This is the underside of a drone's left inner wing, from the fuselage to the seam where the outer panel comes off. 60 a year.

The master surface is supplied. Datum is on the centre line; x runs left, y aft. The leading edge starts at y -672 and sweeps 29.5°, the trailing edge at -112 and 26°. The main spar starts at y -532 on the centre line and runs parallel to the leading edge. The seam stands square to the main spar, 1,120 mm along it, with a 0.6 mm gap shared by both panels.

The skin is glued to four ribs and to the strip inside the leading edge, and along the trailing edge to the upper skin. A hollow cable pylon, 36 mm wide and 70 long, is glued to its outside with its middle at x 712, y -54. Two lugs of the boom's rib pass down through it at x 750, y -110 and 120; each is 4 mm across and 28 along. Two motor cable bundles, each 12 mm thick, pass at x 705, y -68 and -40. The skin must not rub on the fuselage.

At 3 g it sees about 780 Pa, and spar bending stretches it by 0.4 %.

Lift stretches this skin, so it will not buckle in a pull-up and needs no backing between the ribs. A plain 0.4 mm wall of ASA is enough, and 0.4 % of stretch is far below what the plastic yields at. The surface is shallow and has no undercut, so it is thermoformed over one tool, then routed to its outline and painted.

The outboard edge stops 0.3 mm short of the seam's middle. The inboard edge follows the round fuselage at a distance of 0.5 mm, so the two do not chafe when the wing flexes.

The lugs get slots of 8 x 36 mm, which leave 2 mm at their faces and 4 at their ends, so no lift load enters the skin there. Both cable bundles share one round-ended slot, 50 mm long fore and aft and 17 wide. All openings have round corners, where a thin skin would otherwise tear first.

CAD program (build123d, mm):

```python
"""Left inner lower skin.

Drawn in the frame ROOT: its origin lies in the chord plane at the brief's x 241, y 0; x runs outboard, turned 3.8 deg toward the nose, y aft and z up.
"""

import math
from functools import cache
from build123d import *

AXIS_Z = 440  # fuselage and pusher axis
WING_Z = 565  # chord plane
BOOM_X = 750
BOND = 0.15  # glue line
BODY = [(-750, 220, 0.36), (-600, 263, 0.215), (-400, 294, 0.1), (-200, 304, 0.008), (0, 298, -0.065), (200, 278, -0.13),
        (450, 237, -0.203), (700, 176, -0.288), (900, 110, -0.375), (1070, 38, -0.47)]
DOME_Y = BODY[0][0]
LE_Y, LE_SWEEP = -672, 29.5  # leading edge on the centre line
TE_Y, TE_SWEEP = -112, 26
THICKNESS, CAMBER, NOSE_DRAFT = 0.12, 0.3, 0.012  # cambered near the nose only, so that the elevons trim it with 5 deg
SKIN, UPPER_SKIN = 0.4, 0.3  # the upper skins lie on cores
SKINS = {1: UPPER_SKIN, -1: SKIN}
FAIRING_X, FAIRING_TOE = 241, 3.8  # the fairing's edge on the fuselage lies in an upright plane through this x at y = 0, toed in at the front
FAIRING_REACH = 380
SPAR_Y = -532
SEAM_S, SEAM_GAP = 1120, 0.6
CLAMP_YS, CLAMP_LENGTH = (-110, 120), 28
BOOM_RIB_T = 4
PYLON_Y = -54
CABLE_PORT = (BOOM_X - 45, PYLON_Y, 17, 50)  # in the lower skin: x, y, width, length


def sin(degrees):
    return math.sin(math.radians(degrees))


def cos(degrees):
    return math.cos(math.radians(degrees))


def tan(degrees):
    return math.tan(math.radians(degrees))


def steps(first, last, count):
    return [first + (last - first) * k / count for k in range(count + 1)]


def solve(miss, low, high):
    """Where miss changes its sign between low and high."""
    rising = miss(high) > miss(low)
    for _ in range(40):
        middle = (low + high) / 2
        low, high = (low, middle) if (miss(middle) > 0) == rising else (middle, high)
    return middle


SPAR = Plane((0, SPAR_Y, 0), (cos(LE_SWEEP), sin(LE_SWEEP), 0), (0, 0, 1))
ROOT = Plane((FAIRING_X, 0, 0), (cos(FAIRING_TOE), -sin(FAIRING_TOE), 0), (0, 0, 1))


def world(frame, *point):
    return frame.origin + frame.x_dir * point[0] + frame.y_dir * point[1] + frame.z_dir * (point[2] if len(point) > 2 else 0)


def local(frame, point):
    arm = Vector(point) - frame.origin
    return Vector(arm.dot(frame.x_dir), arm.dot(frame.y_dir), arm.dot(frame.z_dir))


def meridian(y):
    """Radius and slope of the fuselage at a station."""
    k = max(0, min(len(BODY) - 2, sum(row[0] <= y for row in BODY) - 1))
    (y0, r0, m0), (y1, r1, m1) = BODY[k:k + 2]
    step, d = y1 - y0, y - y0
    a = (3 * (r1 - r0) / step - 2 * m0 - m1) / step
    b = (m0 + m1 - 2 * (r1 - r0) / step) / step ** 2
    return r0 + d * (m0 + d * (a + d * b)), m0 + d * (2 * a + 3 * d * b)


def radius(y, depth=0.0):
    """Radius of the surface that lies this deep under the outside."""
    r, slope = meridian(y)
    return r - depth * math.hypot(1, slope)


def foil(t, side):
    """The wing's section in chords, from the nose (t = 0) to the trailing edge (1), on the upper (1) or lower (-1) side."""
    along = t * (t + NOSE_DRAFT) / (1 + NOSE_DRAFT)
    half = 5 * THICKNESS * (0.2969 * t - 0.126 * t ** 2 - 0.3516 * t ** 4 + 0.2843 * t ** 6 - 0.1036 * t ** 8)
    return along, side * half * (1 + side * CAMBER * (1 - along) ** 2)


def plain_wing(out, t, side):
    """A point of the wing without its fairing, this far out from the fairing's plane: y in that plane, and z."""
    along, high = foil(t, side)
    y0, slope = LE_Y + along * (TE_Y - LE_Y), tan(LE_SWEEP) + along * (tan(TE_SWEEP) - tan(LE_SWEEP))
    x = (FAIRING_X + out / cos(FAIRING_TOE) + y0 * tan(FAIRING_TOE)) / (1 - slope * tan(FAIRING_TOE))
    chord = TE_Y - LE_Y + x * (tan(TE_SWEEP) - tan(LE_SWEEP))
    return (x - FAIRING_X) * sin(FAIRING_TOE) + (y0 + slope * x) * cos(FAIRING_TOE), high * chord


def shoulder(along):
    """Height over the chord plane at which the fairing's plane cuts the fuselage."""
    x, y = FAIRING_X + along * sin(FAIRING_TOE), along * cos(FAIRING_TOE)
    return math.sqrt(max(radius(y, -BOND) ** 2 - x * x, 0)) + AXIS_Z - WING_Z


FAIRING_ENDS = solve(shoulder, DOME_Y, -400), solve(shoulder, 0, 400)


def mould_line(out, t, side):
    """A point on the inside of the wing's skin, in the frame ROOT. Toward the fuselage the section swells into the fairing."""
    (y, z), (root_y, root_z) = plain_wing(out, t, side), plain_wing(0, t, side)
    edge = FAIRING_ENDS[0] + (FAIRING_ENDS[1] - FAIRING_ENDS[0]) * t * (t + 0.3) / 1.3
    near = max(0, 1 - out / FAIRING_REACH)
    return Vector(out, y + (edge - root_y) * near ** 5, z + (shoulder(edge) - root_z) * near ** 6 * (side > 0))


def skin_point(out, t, side, wall=0.0):
    """The same, moved outward by wall within its section."""
    point = mould_line(out, t, side)
    if not wall:
        return point
    normal = (mould_line(out + 0.01, t, side) - point).cross(mould_line(out, t + 1e-5, side) - point).normalized() * side
    return point + Vector(0, normal.Y, normal.Z) * (wall / (1 - normal.X ** 2))


CHORD_STEPS = steps(0, 1, 20)


def skin_curve(out, side, wall, frame):
    """A section of the skin between its two glue lines in the chord plane."""
    first, last = (solve(lambda t: side * skin_point(out, t, side, wall).Z - BOND / 2, *span) for span in ((-0.015, 0.05), (0.95, 1.04)))
    points = [skin_point(out, first + (last - first) * t, side, wall) for t in CHORD_STEPS]
    return Edge.make_spline([local(frame, world(ROOT, *point)) for point in points], parameters=CHORD_STEPS)


def skin(stations, side, frame):
    sections = []
    for out in stations:
        inside, outside = skin_curve(out, side, 0, frame), skin_curve(out, side, SKINS[side], frame)
        sections.append(Wire([inside, Edge.make_line(inside @ 1, outside @ 1), outside, Edge.make_line(outside @ 0, inside @ 0)]))
    return Solid.make_loft(sections, ruled=len(stations) == 2)


INNER_STATIONS = [0, 15, 32, 52, 75, 102, 134, 172, 216, 266, 322, 384, 452, 526, 606, 692, 780, 870]


def beyond_seam(frame, side):
    """All that lies outboard (1) or inboard (-1) of the seam, in plan."""
    with BuildSketch() as sketch:
        s = SEAM_S - side * SEAM_GAP / 2
        Polygon(*[local(frame, world(SPAR, a, c)) for a, c in ((s, -400), (s + side * 900, -400), (s + side * 900, 900), (s, 900))[::side]], align=None)
    return sketch.sketch


def belly_trim():
    """Points in plan, in the frame ROOT, along which the lower skin meets the fuselage."""
    def standing_off(out, t):
        point = world(ROOT, *skin_point(out, t, -1, SKIN))
        return math.hypot(point.X, point.Z + WING_Z - AXIS_Z) - radius(point.Y, -0.5)
    points = [skin_point(solve(lambda out: standing_off(out, t), 0, 120), t, -1, SKIN) for t in steps(0.04, 0.97, 14)]
    points = [Vector(point.X, point.Y) for point in points]
    return [points[0] + (points[0] - points[1]).normalized() * 30, *points, points[-1] + (points[-1] - points[-2]).normalized() * 75]


def belly_scrap():
    with BuildSketch() as sketch:
        with BuildLine():
            edge = Spline(belly_trim())
            Polyline(edge @ 1, ((edge @ 1).X, 300), (-60, 300), (-60, -800), ((edge @ 0).X, -800), edge @ 0)
        make_face()
    return sketch.sketch


def inner_lower_openings():
    """In the frame ROOT: slots for the boom rib's lugs and for the motor cables."""
    with BuildSketch() as sketch:
        for y in CLAMP_YS:
            with Locations(Location(local(ROOT, (BOOM_X, y, 0)), FAIRING_TOE)):
                RectangleRounded(BOOM_RIB_T + 4, CLAMP_LENGTH + 8, 3.5)
        with Locations(Location(local(ROOT, (*CABLE_PORT[:2], 0)), FAIRING_TOE + 90)):
            SlotOverall(CABLE_PORT[3], CABLE_PORT[2])
    return sketch.sketch


@cache
def make_left_inner_lower_skin():
    with BuildPart() as part:
        add(skin(INNER_STATIONS, -1, ROOT))
        extrude(beyond_seam(ROOT, 1), amount=200, both=True, mode=Mode.SUBTRACT)
        extrude(belly_scrap(), amount=200, both=True, mode=Mode.SUBTRACT)
        extrude(inner_lower_openings(), amount=200, both=True, mode=Mode.SUBTRACT)
    return part.part


result = make_left_inner_lower_skin()
```
